This is the front shell of a round indicator head. Origin: head centre; z forward from the spindle's axis.

- Chassis gasket at z 6.5, radius 26.9 to 30. Four 2.2 mm tapping screws from behind at radius 24.5 (35, 135, 225, 315 degrees), tips at z 13.
- Circuit board, radius 27.5, 1.6 mm thick, top z 8.6; a notch 5.6 mm wide, open to its edge, lets each screw's boss through.
- Display 40 x 16.4 mm at y -1.4, front z 14.3; a 42 x 1.6 mm connector strip along each long edge, down to the board.
- Window 48.6 x 17.4 and surround 47.6 x 16, each 1 mm thick.
- Keys: 5.1 mm round at (±10.8, -19.4); 4.2 x 2.4 at (-18.9, 11) and (-7.3, 11).
- Cell 12.5 x 2.5 mm at (6.6, 18.5), top z 12.4; contacts from below and from -y.
- Bayonet cap: 18.5 mm flange, 14.4 mm skirt, 5 mm lugs to radius 8.1, 60 degree turn, O-ring 15.5 x 1.5.
- Data plug opening 8 x 3.5 at 113 degrees, with a rubber cover.

Dusty; handheld. 10,000 yearly.

Nearly everything in front of the chassis is located by this shell, so it is one ABS moulding. The cavity forms the face and its recesses, the core the inside, and one slide the data port with its cover's bed.

The face is 2.2 mm thick and the rim 2.5 mm. The screws come from behind into cored bosses, so the face stays clean.

Channels inside hold the display and its strips over the board. Window and surround drop into stepped recesses with 0.15 mm all round. Each key has 0.5 mm of play in its hole.

The cell's nest narrows from 14 to 12.7 mm, so the cell finds its place, and it is open where the contacts enter. Above it, a ledge overlaps the cap's lugs by 0.75 mm, with two notches to let them in and stops at the end of the turn.

Small posts hold the feet of the cell's contacts on the board, and ribs guide the data plug.

The model, in FreeCAD:

```python
"""Front housing."""

import FreeCAD as App
import Part
from FreeCAD import Vector
from math import atan2, cos, degrees, radians, sin, sqrt, tan

head_r = 31.5
body_front = 5.7
gasket_gap = 0.8
screw_r = 24.5
case_angles = (35, 135, 225, 315)
rim_z = body_front + gasket_gap
board_z = 7
board_t = 1.6
board_top = board_z + board_t
face_z, wall, rim_wall, port_wall = 18, 2.2, 2.5, 2.1
display_y, window_size, surround_size, view_size = -1.4, (48.6, 17.4), (47.6, 16), (36, 12.6)
window_z = 16.5
surround_z = 15.5
gate_relief = (1.2, 3, 0.2)  # room for the surround's gate scar, whichever way round it lies
lcd_size = (40, 16.4, 1.1)
lcd_top = 14.3
strip_size = (42, 1.6, 5.3)
channel_z = 10.6
strip_y = [display_y + side * (lcd_size[1] - strip_size[1]) / 2 for side in (-1, 1)]
round_keys, round_key_d = [(-10.8, -19.4), (10.8, -19.4)], 5.1
oblong_keys, oblong_key = [(-18.9, 11), (-7.3, 11)], (4.2, 2.4)
key_play = 0.5
cap_at = (6.6, 18.5)
cap_d = 18.5
cap_turn = 60
ledge_z = (14, 15.2)
skirt_d = 14.4
skirt_z = 12.4
lug_r = 8.1
lug_w = 5
cell_d = 12.5
cell_h = 2.5
cell_z = skirt_z - cell_h
nest_d, nest_mouth, nest_floor, nest_z = 12.7, 14, 10.6, (board_top + 0.2, 11.5, 12.2)  # heights: underside, start of the funnel, top
port_angle, port_flat, recess_w, nail_notch = 113, 30.1, 14.4, (1.6, 0.6)
port_size = (8, 3.5)
port_depth = 9
port_rib = 1.2
port_z = board_top + port_size[1] / 2
contact_t = 0.2
contact_w = 3
contact_foot = 3.5
leaf_arm = 8.6
leaf_tip = 1.5
plus_arm, plus_press = 10, 0.65  # it presses 0.3 N on the smallest cell and 0.7 N on the largest
leaf_x, plus_at = cap_at[0] + contact_foot + leaf_arm - leaf_tip, (cap_at[0] + 1 - plus_arm, cap_at[1] - cell_d / 2 + plus_press)


def polar(r, angle):
    return r * cos(radians(angle)), r * sin(radians(angle))


def to_port(body):
    """Turn a body from the x axis to the data port."""
    return body.rotated(Vector(0, 0, 0), Vector(0, 0, 1), port_angle)


def outline(arcs, inset, z):
    """A wire at height z through arcs (x, y, radius, start, end), with straight lines between them.

    The arcs run anticlockwise round the outline, and clockwise in its hollow corners.
    """
    points = []
    for x, y, r, start, end in arcs:
        r += -inset if end > start else inset
        points.append([Vector(x, y, z) + Vector(*polar(r, a), 0) for a in (start, (start + end) / 2, end)])
    edges = []
    for arc, following in zip(points, points[1:] + points[:1]):
        edges.append(Part.Arc(*arc).toShape())
        if arc[2].distanceToPoint(following[0]) > 1e-6:
            edges.append(Part.LineSegment(arc[2], following[0]).toShape())
    return Part.Wire(edges)


def drafted(arcs, z0, z1, angle):
    """An outline raised from z0 to z1, narrowing by angle."""
    inset = abs(z1 - z0) * tan(radians(angle))
    return Part.makeLoft([outline(arcs, 0, z0), outline(arcs, inset, z1)], True, True)


def rounded(body, z, r):
    """Round the edges of a body that lie at height z."""
    return body.makeFillet(r, [e for e in body.Edges if abs(e.CenterOfMass.z - z) < 0.01])


def turned(*profile):
    """A solid about z through (diameter, z) points."""
    points = [Vector(d / 2, 0, z) for d, z in profile]
    face = Part.Face(Part.makePolygon(points + points[:1]))
    return face.revolve(Vector(0, 0, 0), Vector(0, 0, 1), 360)


def oblong(size, more, r):
    x, y = (size[0] + more) / 2 - r, (size[1] + more) / 2 - r
    return [(x, y, r, 0, 90), (-x, y, r, 90, 180), (-x, -y, r, 180, 270), (x, -y, r, 270, 360)]


def barrel(size, more=0):
    """The display's outline: a band with ends that are arcs about its centre."""
    r, h, corner = size[0] / 2 + more, size[1] / 2 + more, 2 + more
    y = h - corner
    x = sqrt((r - corner) ** 2 - y**2)
    a = degrees(atan2(y, x))
    return [
        (x, y, corner, a, 90),
        (-x, y, corner, 90, 180 - a),
        (0, 0, r, 180 - a, 180 + a),
        (-x, -y, corner, 180 + a, 270),
        (x, -y, corner, 270, 360 - a),
        (0, 0, r, -a, a),
    ]


def head_inside(inset):
    """The room in the housing's rim, with a flat behind the data port."""
    r, corner = head_r - inset, 6 - inset
    x = port_flat - min(inset, port_wall) - corner
    y = sqrt((r - corner) ** 2 - x**2)
    a = degrees(atan2(y, x))
    return [(x, y, corner, 0, a), (0, 0, r, a, 360 - a), (x, -y, corner, -a, 0)]


def port_recess():
    """The port cover's bed in the rim, with a notch for a fingernail under the cover's lip."""
    w, (nail_w, nail_depth) = recess_w / 2, nail_notch
    bed = Part.makeBox(20, recess_w, face_z - rim_z, Vector(port_flat, -w, rim_z))
    corner = [e for e in bed.Edges if e.BoundBox.XMax < port_flat + 0.1 and e.BoundBox.YMax < -w + 0.1]
    bed = bed.makeFillet(0.2, corner)
    notch = Part.makeBox(
        nail_depth, nail_w, face_z - port_z, Vector(port_flat - nail_depth, w - nail_w, port_z)
    )
    return to_port(bed.fuse(notch))


inner_z, ledge_r, well_r = face_z - wall, skirt_d / 2 + 0.15, cap_d / 2 + 0.15
cap_place = Vector(*cap_at, 0)
display_place = Vector(0, display_y, 0)

height = face_z - rim_z
housing = Part.makeCone(head_r, head_r - height * tan(radians(1)), height, Vector(0, 0, rim_z))
housing = rounded(housing, face_z, 2)
housing = housing.cut(to_port(rounded(drafted(head_inside(rim_wall), rim_z, inner_z, 1), inner_z, 0.6)))

# floor of the display
housing = housing.fuse(drafted(barrel(surround_size, 1.3), inner_z, lcd_top, 2).translated(display_place))

# channels that hold the LCD and its strips
channel = drafted(oblong(strip_size, 2.6, 1), inner_z, channel_z, 0.5)
strip_room = drafted(oblong(strip_size, 0.3, 0.2), lcd_top - 0.5, channel_z, -0.5)
for y in strip_y:
    housing = housing.fuse(channel.translated(Vector(0, y, 0)))
for y in strip_y:
    housing = housing.cut(strip_room.translated(Vector(0, y, 0)))
housing = housing.cut(drafted(oblong(lcd_size, 0.5, 0.2), lcd_top, channel_z, -0.5).translated(display_place))

# cell well
housing = housing.fuse(Part.makeCylinder(well_r + 1.1, inner_z - ledge_z[0], Vector(*cap_at, ledge_z[0])))

# screw bosses, cored up to the wall
boss = turned((1.8, rim_z), (4.4, rim_z), (4.75, inner_z), (1.55, inner_z))
for a in case_angles:
    housing = housing.fuse(boss.translated(Vector(*polar(screw_r, a), 0)))

# side walls, end wall and roof rib that guide the data plug over the board's lands
x0, x1, w = port_flat - port_depth, port_flat - port_wall - 1.4, port_size[0] / 2
guide = [
    (x1 - 0.3, w + port_rib - 0.3, 0.3, 0, 90),
    (x0 - port_rib + 1, w + port_rib - 1, 1, 90, 180),
    (x0 - port_rib + 1, -w - port_rib + 1, 1, 180, 270),
    (x1 - 0.3, -w - port_rib + 0.3, 0.3, 270, 360),
    (x1 - 0.3, -w - 0.3, 0.3, 0, 90),
    (x0 + 0.3, -w + 0.3, 0.3, 270, 180),
    (x0 + 0.3, w - 0.3, 0.3, 180, 90),
    (x1 - 0.3, w + 0.3, 0.3, 270, 360),
]
housing = housing.fuse(to_port(drafted(guide, inner_z, nest_z[0], 0.5)))
roof_rib = drafted(oblong((port_depth - 1, port_rib), 0, 0.3), inner_z, board_top + port_size[1], 0.5)
housing = housing.fuse(to_port(roof_rib.translated(Vector(port_flat - port_depth / 2 - 1, 0, 0))))

# posts that hold the contacts' feet down
post = turned((0, board_top + contact_t), (1.6, board_top + contact_t), (1.9, inner_z), (0, inner_z))
for x, y in [(leaf_x - 1.2, cap_at[1]), (plus_at[0] + contact_w / 2, plus_at[1] - 1.9)]:
    housing = housing.fuse(post.translated(Vector(x, y, 0)))

# recesses for window and surround
housing = housing.cut(drafted(barrel(window_size, 0.7), face_z, face_z - 0.6, 45).translated(display_place))
housing = housing.cut(drafted(barrel(window_size, 0.15), face_z, window_z, 1).translated(display_place))
housing = housing.cut(drafted(barrel(surround_size, 0.15), window_z, surround_z, 1).translated(display_place))
view_w, view_h = view_size[0] + 0.8, view_size[1] + 0.8
housing = housing.cut(Part.makeBox(view_w, view_h, face_z, Vector(-view_w / 2, display_y - view_h / 2, 0)))
relief = drafted(oblong(gate_relief, 0, 0.3), window_z, surround_z - gate_relief[2], 1)
for x in (-surround_size[0] / 2, surround_size[0] / 2):
    housing = housing.cut(relief.translated(Vector(x, display_y, 0)))

# bayonet: stops, ledge and notches
draft = (ledge_z[0] - nest_z[1]) * tan(radians(1))
stops = turned(
    (2 * (ledge_r - 0.3), ledge_z[0]),
    (2 * (ledge_r + 1.6), ledge_z[0]),
    (2 * (ledge_r + 1.6 - draft), nest_z[1]),
    (2 * (ledge_r - 0.3 + draft), nest_z[1]),
)
for angle, play in ((0, 0), (cap_turn / 2, 0), (cap_turn, 0.5)):
    half = (lug_w + play) / 2
    section = [(-half, ledge_z[0]), (half, ledge_z[0]), (half + draft, nest_z[1]), (-half - draft, nest_z[1])]
    points = [Vector(-cap_d / 2, y, z) for y, z in section]
    slot = Part.Face(Part.makePolygon(points + points[:1])).extrude(Vector(cap_d, 0, 0))
    stops = stops.cut(slot.rotated(Vector(0, 0, 0), Vector(0, 0, 1), angle))
housing = housing.fuse(stops.translated(cap_place))
housing = housing.cut(
    turned(
        (0, nest_z[2]),
        (2 * ledge_r - 0.1, nest_z[2]),
        (2 * ledge_r, ledge_z[1]),
        (2 * well_r, ledge_z[1]),
        (2 * well_r + 0.1, face_z),
        (0, face_z),
    ).translated(cap_place)
)
notches = Part.makeBox(cap_d, lug_w + 0.5, 2, Vector(-cap_d / 2, -(lug_w + 0.5) / 2, 0))
notches = notches.rotated(Vector(0, 0, 0), Vector(0, 0, 1), cap_turn)
notches = notches.common(Part.makeCylinder(lug_r + 0.2, 2))
housing = housing.cut(notches.translated(Vector(*cap_at, ledge_z[0])))

# the cell's nest hangs from the stops; it is open where the two contacts enter
housing = housing.fuse(
    turned(
        (nest_floor, nest_z[0]),
        (2 * ledge_r - 0.2, nest_z[0]),
        (2 * ledge_r - 0.1, nest_z[2]),
        (nest_mouth, nest_z[2]),
        (nest_d + 0.05, nest_z[1]),
        (nest_d, cell_z),
        (nest_floor, cell_z),
    ).translated(cap_place)
)
housing = housing.cut(
    Part.makeBox(
        ledge_r + 1,
        contact_w + 1,
        face_z,
        Vector(cap_at[0], cap_at[1] - (contact_w + 1) / 2, skirt_z - face_z),
    )
)
housing = housing.cut(
    Part.makeBox(
        7.5,
        5,
        face_z,
        Vector(cap_at[0] + 1.5 - 7.5, cap_at[1] + plus_press + 0.8 - cell_d / 2 - 5, skirt_z - face_z),
    )
)

hole = round_key_d + key_play
round_hole = turned((0, inner_z), (hole, inner_z), (hole, face_z - 0.7), (8, face_z), (0, face_z))
for x, y in round_keys:
    housing = housing.cut(round_hole.translated(Vector(x, y, 0)))

oblong_hole = drafted(oblong(oblong_key, key_play, 0.7), inner_z, face_z, -1)
oblong_rim = drafted(oblong(oblong_key, key_play + 0.7, 1.05), face_z, face_z - 0.4, 45)
for x, y in oblong_keys:
    housing = housing.cut(oblong_hole.translated(Vector(x, y, 0)))
    housing = housing.cut(oblong_rim.translated(Vector(x, y, 0)))

housing = housing.cut(port_recess())

# data port
port = Part.makeBox(
    rim_wall + 0.3,
    *port_size,
    Vector(port_flat - rim_wall - 0.3, -port_size[0] / 2, port_z - port_size[1] / 2),
)
port = port.makeFillet(0.8, [e for e in port.Edges if e.BoundBox.XLength > 1])
housing = housing.cut(to_port(port))

result = housing.removeSplitter()
Part.show(result)
```
